- Hinged front of a cold saw's switch console, with the operator's controls on its sloping desk. The feed lever is at the operator's right.
- The console is 390 mm wide. Seen from the side, its outline passes 22, 129 and 63 mm in front of the cabinet, at heights of 501, 391 and 0 mm. A tray wall rises behind the top, flush with the cabinet's front.
- Controls: emergency stop (22.3 mm hole, 60 mm disc), coolant selector (22.3 mm, notched), main and speed switch (48 mm plates, 10 mm shaft hole, M4 screws 36 mm apart in a square). All suit panels up to 3 mm.
- Hinges: two 10 mm barrels at the left, parallel to the lower front, their axis 5 mm outside the edge and 7 mm under the surface. Their halves meet 50 and 350 mm down the front from the desk's edge.
- M5 threads 180 mm to each side: 16 mm below the desk's top, 240 and 378 mm below its front edge.
- Must keep out coolant. 150 yearly.

Desk and front are one sheet, so no seam lies where coolant drips. It is 2 mm DC01, cut by laser and bent twice, and suits controls made for panels up to 3 mm.

Above the desk a 21.5 mm ledge runs back to 0.6 mm from the tray wall, rising by 13°. The hinge axis leans with the front, by 9.6°, so the opening lid first moves forward and 9.6° downward. A level ledge would press into the console beneath; the rising one lifts off.

The emergency stop sits at the right, on the feed lever's side, with 76 mm between its disc and the next switch plate. Speed and main switch share its row; the selector is 64 mm higher up the desk. Three further 22 mm holes are plugged.

Two tabs, 8 × 25 mm, project from the left edge over the hinge barrels and are welded to their upper halves. Six 5.5 mm holes take the M5 screws that hold the lid shut.

The model, in build123d:

```python
"""Console lid.

The cabinet's front lies at x = -390 and the lid's lower edge at z = 541; the operator stands at -x, with +y to the left."""

import math
from build123d import *

SHEET = 2
CONSOLE_HALF = 195
DESK_TOP, DESK_EDGE, KNEE = (-412, 1042), (-519, 932), (-408, 278)
SEAM_Z = 541
DESK_SLOPE = math.degrees(math.atan2(DESK_TOP[1] - DESK_EDGE[1], DESK_TOP[0] - DESK_EDGE[0]))
APRON_LEAN = math.degrees(math.atan2(KNEE[0] - DESK_EDGE[0], DESK_EDGE[1] - KNEE[1]))
UPPER_ROW, LOWER_ROW = 51, 115  # down the desk
ESTOP_Y, SPEED_Y, MAIN_Y, BLANK_Y = -130, 0, 88, 69
APRON_PLUG = (50, 160)
LID_SCREW_Y, DESK_SCREW, APRON_SCREWS = 180, 16, (240, 378)
LID_HINGES = (50, 350)
LID_RISE = 13
CUT = Mode.SUBTRACT
PX = (1, 0, 0)
PY = (0, 1, 0)
PZ = (0, 0, 1)
AXES = {"x": (Plane.YZ, PX), "y": (Plane.XZ, PY), "z": (Plane.XY, PZ)}


def polar(r, angle, about=(0, 0)):
    return about[0] + r * math.cos(math.radians(angle)), about[1] + r * math.sin(math.radians(angle))


def desk(down, y, up=0):
    """A place on the console's desk, z out of it and y up the slope."""
    return Pos(DESK_TOP[0], y, DESK_TOP[1]) * Rot(0, -DESK_SLOPE, 0) * Pos(-down, 0, up) * Rot(0, 0, -90)


def apron(down, y, up=0):
    """A place on the leaning front below the desk, z out of it and y up the front."""
    return Pos(DESK_EDGE[0], y, DESK_EDGE[1]) * Rot(0, -90 - APRON_LEAN, 0) * Pos(-down, 0, up) * Rot(0, 0, -90)


def apron_x(z):
    return DESK_EDGE[0] + (DESK_EDGE[1] - z) * math.tan(math.radians(APRON_LEAN))


def pierce(places, d, depth=2 * SHEET):
    with Locations(*places):
        Cylinder(d / 2, 2 * depth, mode=CUT)


def outline(points):
    """A sketch through (u, v) or (u, v, corner radius)."""
    if isinstance(points, Sketch):
        return points
    with BuildSketch(mode=Mode.PRIVATE) as sketch:
        Polygon(*[p[:2] for p in points], align=None)
        for p in points:
            if len(p) > 2 and p[2]:
                fillet(sketch.vertices().sort_by_distance((*p[:2], 0))[0], p[2])
    return sketch.sketch


def prism(axis, points, span, mode=Mode.ADD):
    """An outline in (y, z), (x, z) or (x, y), extruded over a span of the axis."""
    plane, way = AXES[axis]
    extrude(Pos(Vector(way) * min(span)) * (plane * outline(points)), abs(span[1] - span[0]), dir=way, mode=mode)


def inset(points, t):
    """The line that runs t to the left of an open one."""
    ways = [(Vector(*b) - Vector(*a)).normalized() for a, b in zip(points, points[1:])]
    lefts = [Vector(-w.Y, w.X) for w in ways]
    shifts = [(a + b) * (t / (1 + a.dot(b))) for a, b in zip(lefts[:1] + lefts, lefts + lefts[-1:])]
    return [(p[0] + s.X, p[1] + s.Y) for p, s in zip(points, shifts)]


def folded(points, t, r=None):
    """The section of a bent sheet: one face runs through the points, the metal lies to its left, and r is the inside radius."""
    r = r or t
    left = [(b[0] - a[0]) * (c[1] - b[1]) > (b[1] - a[1]) * (c[0] - b[0]) for a, b, c in zip(points, points[1:], points[2:])]
    near = [0, *[r + t if k else r for k in left], 0]
    far = [0, *[r if k else r + t for k in left], 0]
    return [(*p, k) for p, k in zip(points, near)] + [(*p, k) for p, k in zip(inset(points, t), far)][::-1]


CAM_SWITCH_E = 36  # fixing holes apart, both ways
CAM_SWITCH_CENTRE = 10  # panel hole for the shaft
CAM_SCREWS = [(x * CAM_SWITCH_E / 2, y * CAM_SWITCH_E / 2) for x in (-1, 1) for y in (-1, 1)]
LID_LEDGE = 21.5
LID_LINE = [polar(LID_LEDGE, LID_RISE, DESK_TOP), DESK_TOP, DESK_EDGE, (apron_x(SEAM_Z), SEAM_Z)]
LID_SCREW_PLACES = [place for y in (-LID_SCREW_Y, LID_SCREW_Y) for place in (desk(DESK_SCREW, y), *(apron(down, y) for down in APRON_SCREWS))]

cam_switches = [desk(LOWER_ROW, y) for y in (SPEED_Y, MAIN_Y)]
with BuildPart() as lid:
    prism("y", folded(LID_LINE, SHEET), (-CONSOLE_HALF, CONSOLE_HALF))
    pierce([desk(LOWER_ROW, ESTOP_Y), desk(UPPER_ROW, 0)], 22.3)  # 22 mm devices
    pierce([desk(UPPER_ROW, -BLANK_Y), desk(UPPER_ROW, BLANK_Y), apron(*APRON_PLUG)], 22)
    with Locations(desk(UPPER_ROW - 11, 0)):
        Box(3.2, 3.9, 4 * SHEET, mode=CUT)
    pierce(cam_switches, CAM_SWITCH_CENTRE)
    pierce([p * Pos(*at) for p in cam_switches for at in CAM_SCREWS], 4.5)
    pierce(LID_SCREW_PLACES, 5.5)
    for down in LID_HINGES:
        extrude(apron(down, CONSOLE_HALF) * outline([(1, 2), (1, 27), (-8, 27, 2), (-8, 2, 2)]), -SHEET)

result = lid.part
```
